Please design the plate that holds the spring-charging gear motor in our breaker's mechanism. The motor weighs 0.7 kg and lies with its shaft horizontal.

Datum is the gearbox's front face and the shaft's axis. The gearbox is 42 mm across. It has a spigot 25 mm in diameter and 2.5 mm high, and four M4 threads, 8 mm deep, on a 32 mm circle. Two pillars, 12 mm in diameter and tapped M6, end in the plane of that face. They stand opposite each other, 31 mm from the axis. In front, a crank on the motor's shaft begins 10 mm from the datum and sweeps a radius of 16.5 mm; nothing may touch it.

The motor gives 5 N m, or 10 N m at its peak. The crank's pin also pulls sideways with up to 330 N, 26 mm in front of the datum. The box is vented and stands outdoors. Volume is 1,500 a year.

Gearbox and pillars end in one plane, so a flat plate joins them without a bend. It is laser-cut from S235 and zinc-plated.

The middle has a radius of 22.5 mm, just over the gearbox's 21 mm, and runs in straight flanks to two ears of 8 mm radius at the pillars. A 25.2 mm hole centres the gearbox's spigot. The four 4.3 mm screw holes are turned 45° from the ears, which keeps their heads away from the pillars' bolts in the 6.6 mm holes.

A thickness of 4 mm takes in the whole 2.5 mm spigot. With M4 screw heads 3.1 mm high it still leaves 2.9 mm to the crank.

At its peak the motor's torque puts 10 N m/62 mm = 160 N on each pillar. The crank's pull tilts the plate with 330 N x 26 mm = 8.6 N m. With only two pillars the ears twist under that, so the plate's stiffness is to be tested with the motor running.

CAD program (OpenSCAD, mm):

```openscad
// Motor plate.

$fn = 96;

MOTOR_PLATE_T = 4;
MOTOR_SCREWS = [for (k = [0:3]) polar(16, 90 * k)];
MOTOR_PILLARS = [for (a = [135, 315]) polar(31, a)];

function polar(r, angle) = [r * cos(angle), r * sin(angle)];

// Two round ends and the straight flanks between them.
module arm(a, ra, b, rb) {
    hull() {
        translate(a) circle(r = ra);
        translate(b) circle(r = rb);
    }
}

module holes(d, places = [[0, 0]]) {
    for (place = places)
        translate(place) circle(d = d);
}

linear_extrude(height = MOTOR_PLATE_T)
    difference() {
        union() {
            for (ear = MOTOR_PILLARS)
                arm([0, 0], 22.5, ear, 8);
        }
        holes(25.2);
        holes(4.3, MOTOR_SCREWS);
        holes(6.6, MOTOR_PILLARS);
    }
```
